Keep eight crossed rollers evenly spaced between two ground rails. Each roller is 6 mm across and 5.8 mm long, tilted 45° the opposite way to its neighbours.

The rails face each other across a 1.5 mm gap. Each has a 90° vee whose apex lies 4.24 mm from the row's centre line. Below that line there is 7 mm to the body; above it, the lower of the two rails ends at 7 mm.

The cage floats. It runs 10 mm at up to 0.4 m/s, plus 1.2 mm of overtravel at each end, between two stop plates 74 mm apart. If it creeps, a plate pushes it back with up to 340 N. The plate is 7 mm high and covers only one side of the row's middle plane.

Rollers must stay in while the loaded cage is handled. Grease, -20 to 60 °C. We use 3,000 a year.

The stops leave 74 - 12.4 = 61.6 mm, so the cage is 61 mm long. Eight pockets at 7.5 mm pitch fill it; a ninth would not fit at that pitch.

Acetal slides well on steel and can be welded by ultrasound. The cage is moulded as two like halves, which meet in its middle plane and are welded together with the rollers between them. A one-piece cage with 0.2 mm lips to snap the rollers in couldn't strip off its cores: a post would be 1.75 mm wide at its lips and have to pass between two cores 1.35 mm apart. Each half leaves its cores without an undercut, and no roller has to snap in. A fine ridge along one long side of each half melts to make the weld; the program draws the cage as welded. We need 6,000 halves a year.

The plate is 1.2 mm thick in the 1.5 mm gap. A tilted roller stands (6 + 5.8) x 0.707 = 8.3 mm high, so the pockets are 8.6 mm high in the middle plane and 6.15 mm wide, and take either slant.

A plate this thin gives a stop plate little to push on. A rib 4.8 mm deep and 1.2 mm high therefore runs along the middle, inside the vees, and forms a post between pockets. The posts pass the stop's push from roller to roller once the play is taken up, which spares the narrow strips above and below.

The pocket ends keep the rollers in. Lips on the posts that narrow each opening to 5.75 mm would not: a roller that rocks 8° steeper to the plate is only 5.68 mm wide there, and slides out along its own axis. In each half, both ends of every pocket therefore slope inward at 45°, from 8.6 mm apart in the middle plane to 7.4 mm at the outer face. The slopes stand 8.6 x 0.707 = 6.08 mm apart round a roller of 6 x 5.8 mm and hold it at both rims, so that at either slant it can neither tip over nor slide out. A roller with 0.3 mm chamfers at its rims could tip only if the pocket's ends sprang 0.1 mm further apart, so the 8.6 mm is held to ±0.05 mm. The stop plate pushes on one half only: over the strips above and below the pockets, 2 x 61 x 1.2 = 146 mm², its 340 N loads the weld with 2.3 MPa.

CAD program (CadQuery, mm):

```python
"""Roller cage, two like halves welded at z = 0. Origin: its middle, on the row's centre line; x runs along the row, y up and z across the gap."""

import cadquery as cq

ROLLERS = 8
ROLLER_PITCH = 7.5
CAGE_L, CAGE_H, CAGE_T, CAGE_R = 61, 11, 1.2, 1  # free to run 10 mm, and 1.2 mm more at each end, between the stop plates
CAGE_POCKET_W, CAGE_POCKET_H, CAGE_POCKET_R = 6.15, 8.6, 2.5  # takes a roller at either slant; the height is in the middle plane
CAGE_RIB_H, CAGE_RIB_T = 1.2, 4.8


pockets = (
    cq.Workplane("XY")
    .rarray(ROLLER_PITCH, 1, ROLLERS, 1)
    .box(CAGE_POCKET_W, CAGE_POCKET_H + CAGE_T / 2, CAGE_T)  # cut too high; the slopes fill its ends
    .edges("|Z")
    .fillet(CAGE_POCKET_R)
)
cage = cq.Workplane("XY").box(CAGE_L, CAGE_H, CAGE_T).edges("|Z").fillet(CAGE_R).cut(pockets)

# the pocket ends slope at 45 degrees from the middle plane to both faces, and hold the rollers at their rims
end_y, face_z = CAGE_POCKET_H / 2, CAGE_T / 2
outer_y = (CAGE_H - CAGE_R) / 2
slope = (
    cq.Workplane("YZ")
    .polyline([
        (end_y - face_z, -face_z),
        (outer_y, -face_z),
        (outer_y, face_z),
        (end_y - face_z, face_z),
        (end_y, 0),
    ])
    .close()
    .extrude(ROLLERS * ROLLER_PITCH / 2, both=True)
)
cage = cage.union(slope).union(slope.mirror("XZ"))

# a rib runs in the vees and forms a post between pockets
rib = (
    cq.Workplane("XY")
    .box(CAGE_L, CAGE_RIB_H, CAGE_RIB_T)
    .cut(
        cq.Workplane("XY")
        .rarray(ROLLER_PITCH, 1, ROLLERS, 1)
        .box(CAGE_POCKET_W, CAGE_RIB_H, CAGE_RIB_T)
    )
)

result = cage.union(rib)
```
